A metering piston pushes a rolling PTFE diaphragm; it touches no liquid. Datum: lower stop face z = 0, piston axis x = y = 0; mm.

- Diaphragm: wall 0.2, rolling in a 45 bore; swept area about 1,400 mm². With the piston down, its crown's underside is at z 23.85. A threaded collar, 35 across, hangs below the crown onto a separate cap. The cap has an M30 x 1 stud 5.5 long, and its 32 shoulder sits 7.8 below the crown.
- Travel 8.5, between stop faces at z 0 and 18. The upper one surrounds the 45 bore; the housing's bore is 56.
- Ball nut: 16 body upward, 29 flange below, flange face at z 1.5, three M3 threads at radius 11.5.
- Two fixed 4 mm rods at x ± 23.2 stop rotation, in bushes 6 x 8.
- An inductive sensor, range 1.5 on mild steel, looks radially inward from radius 28.1, its axis at z 12. Its face is 5 across, and the target must be clear of it on the lower stop.
- Force: 270 N working, 730 N against a stop. 1,500 a year.

The swept area is that of the mean diameter between bore and piston. A 40 piston in the 45 bore gives π/4 × 42.5² = 1,419 mm². Its top edge is rounded to 1.5 for the diaphragm.

Below it a skirt, 55 across and 9.5 high, does three jobs: it meets both stops, holds the guide bushes and is the sensor's target at a gap of 0.6. Aluminium would cut the sensor's range to about 0.6, the gap itself, so I use 303 steel, which also turns freely.

The piston is turned, then the nut's seat and the bushes' holes are milled in one set-up to keep screw and rods in line. The flange sits in a recess 30 across and 1.5 deep, loose enough for the nut to find its own centre before the screws are tightened. A 5.5 floor carries the screws.

Above, a 36 cup takes collar and cap, leaving a wall of 2. At a stop, shear at the skirt's root is 730/(π × 40 × 9.5) = 0.6 MPa.

The model, in CadQuery:

```python
"""Piston."""

import math
import cadquery as cq

PITCH = {2: 0.4, 2.5: 0.45, 3: 0.5, 4: 0.7, 5: 0.8, 6: 1, 8: 1, 10: 1, 11.11: 1.27, 12: 1.5, 16: 1.5, 30: 1, 32: 1}  # fine from M8 on; 11.11 is 7/16-20 UNF
CLEAR = {2: 2.2, 2.5: 2.9, 3: 3.4, 4: 4.3, 5: 5.3}
BOTTOM_T = 13
Z_BOTTOM = 68.5
Z_DISPENSE = Z_BOTTOM + BOTTOM_T
NIP = 0.05
PISTON_D = 40
STROKE = 7.5
OVERRUN = 0.5
TRAVEL = STROKE + 2 * OVERRUN
ROOF = 1.8
CROWN_T = 1.5
FOLD_T = 0.2
PISTON_EDGE = 1.5
ROLL_EDGE = 0.5
CROWN_Z = ROOF - 0.3 - TRAVEL
SKIRT_D, SKIRT_L = 55, 9.5
CAP_L = 6.5
STUD_D = 30
STUD_L = 5.5
COLLAR_D = 35
CUP = (COLLAR_D + 2 * ROLL_EDGE, CROWN_T - FOLD_T + CAP_L)
CUP_THREAD = CUP[1] + STUD_L + 1.5
NUT_SEAT, NUT_GRIP = 1.5, 5.5
Z_PISTON = Z_BOTTOM - TRAVEL - SKIRT_L
PISTON_L = Z_DISPENSE + NIP + CROWN_Z - FOLD_T - Z_PISTON
FLOOR_BORE = 30
BALL_NUT_D = 16
SCREW_D = 8
STUD_BORES = [(BALL_NUT_D + 1, 3.5), (SCREW_D + 1, CAP_L + STUD_L)]  # for the ball nut, and for the screw's tip
NUT_SCREWS = [(11.5 * math.cos(a), 11.5 * math.sin(a)) for a in map(math.radians, (90, 210, 330))]
RODS = [(s * 23.2, 0) for s in (-1, 1)]
ROD_BUSH = (6, 8)


def rod(d, z0, z1, points=((0, 0),)):
    return cq.Workplane("XY", origin=(0, 0, z0)).pushPoints(points).circle(d / 2).extrude(z1 - z0)


skirt = rod(SKIRT_D, 0, SKIRT_L).edges("%CIRCLE").chamfer(0.2)
piston = rod(PISTON_D, 0, PISTON_L).edges(">Z").fillet(PISTON_EDGE).union(skirt)
piston = piston.cut(rod(FLOOR_BORE, 0, NUT_SEAT))  # the ball nut finds its own middle before its screws are tightened
piston = piston.cut(rod(STUD_BORES[0][0], 0, PISTON_L))
for d, depth in (CUP, (STUD_D, CUP_THREAD), (STUD_D - PITCH[STUD_D], PISTON_L - NUT_SEAT - NUT_GRIP)):
    piston = piston.cut(rod(d, PISTON_L - depth, PISTON_L))
piston = piston.cut(rod(ROD_BUSH[0], 0, SKIRT_L, RODS))
piston = piston.cut(rod(CLEAR[3], 0, NUT_SEAT + NUT_GRIP, NUT_SCREWS))

result = piston
```
